A cleaning robot backs into its dock with this cover, which closes the tail and holds the docking fittings. Coordinates are mm from the centre line (x), mid-length (y, rear positive) and floor (z). Two charging contacts at x ±30, z 320 and two water ports at x ±30, z 289 have M8 shanks and 12 mm heads that seat at y 256.5; a beacon receiver 12 across looks out at x 0, z 305. The dock pushes on each of the four with 10 N. Side covers end at y 116.7, a skirt's top lies at z 121, and a collar's lower edge is the plane z = 449.5 + 0.265y. A steel upright, its outer face at y 238, has fixing points at x ±35, z 185 and z 488. Trolleys hit the tail, and 4,000 covers are made a year.

One moulding wraps the whole tail, so the fittings keep their spacing to the dock. It is ABS with a 3 mm wall, painted. The sides close in toward the rear, so the mould's outer half leaves rearward without slides.

The fittings sit in round recesses, 14 across at the floor, with 4 mm of material between y 252.5 and y 256.5 and 8.4 holes for the M8 shanks. The receiver has a 12.2 hole.

Bosses 10 across, with 3.85 pilots for thread-forming screws, stand on the upright at its four points. The dock's 40 N presses between them: 40 × 119 × 184 / 303 = 2,890 N mm. On a flat strip 100 wide that makes 2,890 / (100 × 3² / 6) = 19 MPa, about half of what ABS bears, and the curved skin is stiffer.

Gaps of 0.6 to the side covers, skirt and collar keep the edges from rubbing.

The model, in CadQuery:

```python
"""Rear shell."""

import math
from itertools import accumulate
import cadquery as cq

X, Y = cq.Vector(1, 0, 0), cq.Vector(0, 1, 0)
SIDES = (1, -1)  # left, right
WALL = 3
SEAM = 0.6
PILOT = 3.85
WAIST = [(0, -226), (61, -222), (113, -210), (151, -189), (172, -147), (185, -80), (192, -28), (195, 44), (189, 112), (170, 160), (132, 200), (80, 228), (0, 243)]
ORANGE_LOW = [(0, -200), (130, -185), (195, -120), (213, -30), (215, 30), (213, 80), (208, 117), (196, 157), (173, 193), (138, 223), (95, 245), (54, 257), (0, 263)]
ORANGE_HIGH = [(0, -200), (125, -185), (187, -120), (205, -30), (207, 30), (205, 80), (200, 117), (188, 155), (166, 189), (133, 218), (91, 239), (52, 251), (0, 257)]
WAIST_PLANE = (449.5, 0.265)
PANEL_Y = (-31, 117)
RIDGE_SLOPE = 0.58
REAR_SCREWS, REAR_STUDS = ([(s * 35, z) for s in SIDES] for z in (488, 185))
DOCK_X, CONTACT_Z, PORT_Z, DOCK_Y = 30, 320, 289, (252.5, 256.5)
DOCK_EYE = (0, 305)
SKIRT_Z = (31, 121)
REAR_WALL_Y = 238


def rod(at, way, d, length, draft=0):
    """A cylinder from at; with draft it narrows along its way."""
    if draft:
        return cq.Solid.makeCone(d / 2, d / 2 - length * math.tan(math.radians(draft)), length, cq.Vector(at), way)
    return cq.Solid.makeCylinder(d / 2, length, cq.Vector(at), way)


def boss(at, way, d, pilot, length=60):
    """A cored boss, from its seat toward the wall that it stands on."""
    return rod(at, way, d, length, -0.6).cut(rod(at, way, pilot, length, 0.6))


def height(plane, y):
    return plane[0] + plane[1] * y


def above(plane, lift=0):
    return (
        cq.Workplane("YZ")
        .polyline([(-400, height(plane, -400) + lift), (400, height(plane, 400) + lift), (400, 900), (-400, 900)])
        .close()
        .extrude(400, both=True)
    )


def both(half):
    """The whole of an outline whose left half is given."""
    return [*half, *[(-x, y) for x, y in half[::-1] if x]]


def mix(a, b, t):
    return [(p[0] + (q[0] - p[0]) * t, p[1] + (q[1] - p[1]) * t) for p, q in zip(a, b)]


def inward(half, inset):
    """A plan moved in along its normals."""
    ring, moved = [cq.Vector(x, y, 0) for x, y in both(half)], []
    for k in range(len(half)):
        back, on = ring[k] - ring[k - 1], ring[k + 1] - ring[k]
        way = (back.normalized() * on.Length + on.normalized() * back.Length).normalized()
        step = inset[k] if isinstance(inset, list) else inset
        moved.append((ring[k].x - way.y * step if half[k][0] else 0, ring[k].y + way.x * step))
    return moved


def form(rows, ruled=False):
    """A smooth body through rows of (plan, plane)."""
    rings = [both(half) for half, _ in rows]
    middle = rings[len(rings) // 2]
    knots = [0, *accumulate(math.dist(a, b) for a, b in zip(middle, middle[1:] + middle[:1]))]
    sections = [
        cq.Edge.makeSpline([cq.Vector(x, y, height(plane, y)) for x, y in ring + ring[:1]], tangents=[X, X], parameters=knots, scale=False)
        for ring, (_, plane) in zip(rings, rows)
    ]
    body = cq.Solid.makeLoft([cq.Wire.assembleEdges([edge]) for edge in sections], ruled)
    for face in body.Faces():  # a knot at mid height leaves the shape as it is and speeds up cuts
        if face.geomType() == "BSPLINE":
            surface = face._geomAdaptor()
            surface.InsertVKnot(sum(surface.Bounds()[2:]) / 2, 1, 1e-6, False)
    return cq.Workplane(obj=body)


def lifted(plane, lift):
    return (plane[0] + lift, plane[1])


def orange_plan(z, inset):
    """Upright sides; the tail flares toward its ridge and a little toward its foot."""
    plan = mix(ORANGE_LOW, ORANGE_HIGH, max(z - 135, 0) / 295)
    flare = 11 * (max(z - 415, 0) / 65) ** 2 + 2.5 * (min(max(165 - z, 0), 60) / 43) ** 2
    return inward(plan, [inset - flare * min(max(y - 117, 0) / 125, 1) for _, y in plan])


def orange_form(inset):
    walls = form([(orange_plan(z, inset), (z, 0)) for z in range(-10, 560, 33)])
    slope = form([(inward(WAIST, inset * 1.15 - 1 - RIDGE_SLOPE * drop), lifted(WAIST_PLANE, -drop)) for drop in (70, -25)], True)
    return walls.cut(above(WAIST_PLANE, -65).cut(slope, clean=False), clean=False)


def dock_places():
    return [(s * DOCK_X, z) for z in (CONTACT_Z, PORT_Z) for s in SIDES]


y0, z0 = PANEL_Y[1] + SEAM / 2, SKIRT_Z[1] + SEAM
bounds = cq.Workplane("XY", origin=(0, y0, z0)).box(500, 300 - y0, 560 - z0, centered=(True, False, False))

inside = [boss((x, REAR_WALL_Y, z), Y, 10, PILOT, 40) for x, z in REAR_SCREWS + REAR_STUDS] + [rod((x, DOCK_Y[0], z), Y, 19, 10, -3) for x, z in dock_places()]
cavity = orange_form(WALL).cut(cq.Compound.makeCompound(inside), clean=False)

shell = (
    orange_form(0)
    .intersect(bounds)
    .cut(above(WAIST_PLANE, -SEAM))
    .cut(cavity)
    .cut(cq.Compound.makeCompound([rod((x, DOCK_Y[1], z), Y, 14, 8, -3) for x, z in dock_places()]))
    .cut(cq.Compound.makeCompound([rod((x, 245, z), Y, 8.4, 20) for x, z in dock_places()]))
    .cut(cq.Workplane(obj=rod((DOCK_EYE[0], 245, DOCK_EYE[1]), Y, 12.2, 25)))
)

result = shell
```
